This is the inner half of the housing round a prosthetic ankle's frame, 40 mm wide, and a 42 mm motor that swings behind it; it sheds rain under a sock, and 500 are needed a year. Positions are (back,up) in mm from the ankle axis. It is held by M3 cap screws at (12,8), on a face 20 mm from the mid-plane, and at (38,55), on one at 22.5; it meets the outer half across a 1.4 mm gap filled by 2 mm foam, closes on a 1.5 mm O-ring in a 38.2 mm groove round a 40 mm pyramid base at (18,69), grips a rubber keypad 26 mm high, 14 wide and 6 deep, which stands forward from (-14,27), and lets an 8.6 mm rubber plug in from above at 52 back and 12 inward. Foot and motor need the underside open, and nothing may stand more than 38 mm from the mid-plane.

A curved shell that takes knocks suits PC-ABS, moulded with a 2 mm wall. It reaches 34 mm from the mid-plane over the frame, and a hump at the rear covers the motor.

Its edge stops 0.7 mm short of the mid-plane, so the two halves squeeze the foam by 30%. The opening round the pyramid has a radius of 20.3 mm, which leaves the O-ring 1.2 mm and squeezes it by a fifth. The keypad's window is 0.3 mm small all round, and the plug's hole is 8.4 mm, so rubber seals both.

The plug enters across the mould's draw. At 500 a year, drilling that hole costs less than a slide.

Two bosses reach in to the screw faces, with wells that sink the heads. The open hem rises toward the rear, where the motor swings, and leans by 4° outward, so the mould shuts on a slope and not on a sliding edge.

The part in CadQuery (millimetres):

```python
"""Inner cover. x points back, z up and -y inward from the mid-plane; the ankle axis lies at x = -18, z = 120."""

import math
import cadquery as cq


def tan(degrees):
    return math.tan(math.radians(degrees))


UPPER_PIN = (20, 175)  # x, z on the shank
DOME_R, DOME_FOOT = 25, 15
FRAME_W = 40
DECK_Z = 186
FRAME_FRONT = -30
TAIL_Z = 172
KEYPAD_Z, KEY_LAND = 147, FRAME_FRONT - 1
INLET = (34, -12)
COVER_SCREW = (-6, 128)
PIN_TAIL = 2.5
COVER_WALL = 2
SEAM_GAP = 1.4
HEAD_ROWS = [(98, -34, 24, 32, 4), (120, -37, 34, 33, 4), (145, -39, 42, 34, 4), (165, -37, 39, 33, 4), (191, -30, 30, 30, 4)]
HUMP_ROWS = [(116, 0, 54, 27, 2.6), (142, -2, 57, 28, 2.6), (158, -2, 53, 27, 2.6), (170, -2, 47, 26, 2.6), (185, -2, 42, 24, 2.6)]
HEAD_CROWN, HUMP_CROWN = 6, 9
HEM_Z, HEM_LEAN = 110, 4  # under the sock, the hem rises from the seam outward, so that the mould shuts on a slope
COVER_HEM = [(-50, HEM_Z), (5, HEM_Z), (30, 126), (65, 146)]
WELL_D, WELL_BOSS_D, WELL_DISH_D, WELL_DISH_Y = 6.5, 10, 10, 28.5
WELLS = [(UPPER_PIN, FRAME_W / 2 + PIN_TAIL), (COVER_SCREW, FRAME_W / 2)]  # x, z and the face that the boss bears on
PLUG_HOLE_D, PLUG_HOLE_DEPTH = 8.4, 19  # the plug's rubber body seals it
KEYPAD_L = 26
KEYPAD_W = 14
KEYPAD_GRIP = 0.3


def dome_z(r, radius=DOME_R):
    return math.sqrt(radius ** 2 - r ** 2)


def section(z, x0, x1, w, n, mid, slope):
    """The half outline at height z: x0 to x1 long at y = mid, and out to y = -w. n: 2 an ellipse, 3 full, 6 nearly square. It leans in from mid by slope, the draft."""
    x, half, high = (x0 + x1) / 2, (x1 - x0) / 2, -w - mid
    lean = min(slope * abs(high), 0.6 * half)
    fine = []
    for k in range(401):
        t = k * math.pi / 400
        rise = abs(math.sin(t)) ** (2 / n) if 0 < k < 400 else 0
        reach = math.copysign(abs(math.cos(t)) ** (2 / n), math.cos(t))
        fine.append(cq.Vector(x + (half - lean * rise) * reach, mid + high * rise, z))
    run = [0]
    for a, b in zip(fine, fine[1:]):
        run.append(run[-1] + (b - a).Length)
    points = [fine[0]]
    for k in range(1, 12):
        s = run[-1] * k / 12
        i = sum(r <= s for r in run) - 1
        points.append(fine[i] + (fine[i + 1] - fine[i]) * ((s - run[i]) / (run[i + 1] - run[i])))
    points.append(fine[-1])
    ways = [cq.Vector(-lean, way * high, 0).normalized() * (run[-1] / 12) for way in (1, -1)]
    return cq.Wire.assembleEdges([
        cq.Edge.makeSpline(points, ways, parameters=list(range(13)), scale=False),
        cq.Edge.makeLine(cq.Vector(x0, mid, z), cq.Vector(x1, mid, z)),
    ])


def rounded(row, depth):
    """Rows that close the top with a dome over depth, from below up to the tip."""
    z, x0, x1, w = row
    x = (x0 + x1) / 2
    return [
        (z - depth * (1 - math.sqrt(1 - f * f)), x + (x0 - x) * f, x + (x1 - x) * f, w * f)
        for f in (1, 0.99, 0.97, 0.93, 0.87, 0.8, 0.7, 0.6, 0.5, 0.4, 0.3, 0.2, 0.12)
    ]


def even(rows):
    """Rows at even steps, on curves that pass through the given ones and never overshoot them: a loft through uneven sections bulges."""
    steps = [math.hypot(b[0] - a[0], max(abs(v - u) for u, v in zip(a[1:], b[1:]))) for a, b in zip(rows, rows[1:])]
    rates = [[(v - u) / h for u, v in zip(a, b)] for a, b, h in zip(rows, rows[1:], steps)]
    slopes = [rates[0], *([2 * p * q / (p + q) if p * q > 0 else 0 for p, q in zip(a, b)] for a, b in zip(rates, rates[1:])), rates[-1]]
    out, count = [], min(max(round(sum(steps) / 15), 20), 40)
    for i in range(count):
        s, k = i * sum(steps) / (count - 1), 0
        while k < len(steps) - 1 and s > steps[k]:
            s, k = s - steps[k], k + 1
        t, h = s / steps[k], steps[k]
        out.append(tuple(
            (1 + 2 * t) * (1 - t) ** 2 * a + t * (1 - t) ** 2 * h * p + t * t * (3 - 2 * t) * b + t * t * (t - 1) * h * q
            for a, b, p, q in zip(rows[k], rows[k + 1], slopes[k], slopes[k + 1])
        ))
    return out


def laid(rows, wall, crown, past):
    if wall:
        def inset(k, i):
            a, b = rows[max(k - 1, 0)], rows[min(k + 1, len(rows) - 1)]
            return wall * math.hypot(1, (b[i] - a[i]) / (b[0] - a[0]))

        rows = [(z, x0 + inset(k, 1), x1 - inset(k, 2), w - inset(k, 3)) for k, (z, x0, x1, w) in enumerate(rows)]
        rows[0] = (rows[0][0] - past, *rows[0][1:])
    top = (rows[-1][0] - wall, *rows[-1][1:])
    return even(rows[:-1] + rounded(top, max(crown - wall, 1)))


def upright(rows, crown, wall=0.0, past=1.0, draft=1.5):
    """A smooth half body that stands along z, from rows of height, front, back, half width and fullness, closed by a dome of height crown.
    With wall: the room inside, which runs past the open end and reaches 1 past the seam."""
    n, mid = rows[0][4], 1 if wall else 0
    rows = laid([r[:4] for r in rows], wall, crown, past)
    sections = []
    for k, r in enumerate(rows):
        a, b = rows[max(k - 1, 0)], rows[min(k + 1, len(rows) - 1)]
        steep = min(math.hypot(1, max(abs(b[1] - a[1]), abs(b[2] - a[2])) / (b[0] - a[0])), 4)
        sections.append(section(*r, n, mid, tan(draft) * steep))
    return cq.Workplane(obj=cq.Solid.makeLoft(sections))


def cover_body(wall=0.0):
    """The head over the frame, and the hump over the actuator."""
    return upright(HEAD_ROWS, HEAD_CROWN, wall).union(upright(HUMP_ROWS, HUMP_CROWN, wall))


def across(at, outline):
    """A round feature of a cover about an axis along y, from its outline of radius and distance from the seam."""
    return (
        cq.Workplane("XY", origin=(at[0], 0, at[1]))
        .polyline([(r, -y) for r, y in outline])
        .close()
        .revolve(360, (0, 0), (0, 1))
    )


def cover_bosses():
    r, limit = WELL_BOSS_D / 2, upright(HEAD_ROWS, HEAD_CROWN, COVER_WALL / 2)
    return [
        across(at, [(0, face), (r, face), (r + 20 * tan(taper), face + 20), (0, face + 20)]).intersect(limit)
        for (at, face), taper in zip(WELLS, (8, 1))
    ]


def cover_wells():
    """The upper well has a dished mouth."""
    r, dish, out = WELL_D / 2, WELL_DISH_D / 2, FRAME_W / 2 + 22
    mouths = [(r + 0.1, WELL_DISH_Y), (dish, WELL_DISH_Y + 0.7), (dish + 1, out)], [(r + 0.4, out)]
    return [
        across(at, [(0, face - 0.5), (1.7, face - 0.5), (1.7, face + COVER_WALL), (r, face + COVER_WALL), *mouth, (0, out)])
        for (at, face), mouth in zip(WELLS, mouths)
    ]


def cover_notches():
    """Openings on the seam: the dome's and the keypad's."""
    dome = cq.Workplane("XY", origin=(0, 0, DECK_Z - 4)).circle(dome_z(DOME_FOOT) + 0.3).extrude(15)
    keypad = (
        cq.Workplane("YZ", origin=(KEY_LAND, 0, KEYPAD_Z))
        .slot2D(KEYPAD_L - 2 * KEYPAD_GRIP, KEYPAD_W - 2 * KEYPAD_GRIP, 90)
        .extrude(-15)
    )
    return [dome, keypad]


def under_hem():
    """All that lies below a cover's hem."""
    lean = cq.Vector(0, -60, 60 * tan(HEM_LEAN))
    outline = [*COVER_HEM, (COVER_HEM[-1][0], 60), (COVER_HEM[0][0], 60)]
    wire = cq.Wire.makePolygon([cq.Vector(x, 0, z) - lean for x, z in outline], close=True)
    return cq.Workplane(obj=cq.Solid.extrudeLinear(wire, [], lean * 2))


half = cover_body().cut(cover_body(COVER_WALL))
for boss in cover_bosses():
    half = half.union(boss)
for opening in [under_hem(), *cover_wells(), *cover_notches()]:
    half = half.cut(opening)

# the gap at the seam
half = half.cut(cq.Workplane("XY").box(200, 20, 400).translate((0, 10 - SEAM_GAP / 2, 0)))

plug_hole = cq.Workplane("XY", origin=(*INLET, TAIL_Z + 20)).circle(PLUG_HOLE_D / 2).extrude(-PLUG_HOLE_DEPTH)
result = half.cut(plug_hole)
```
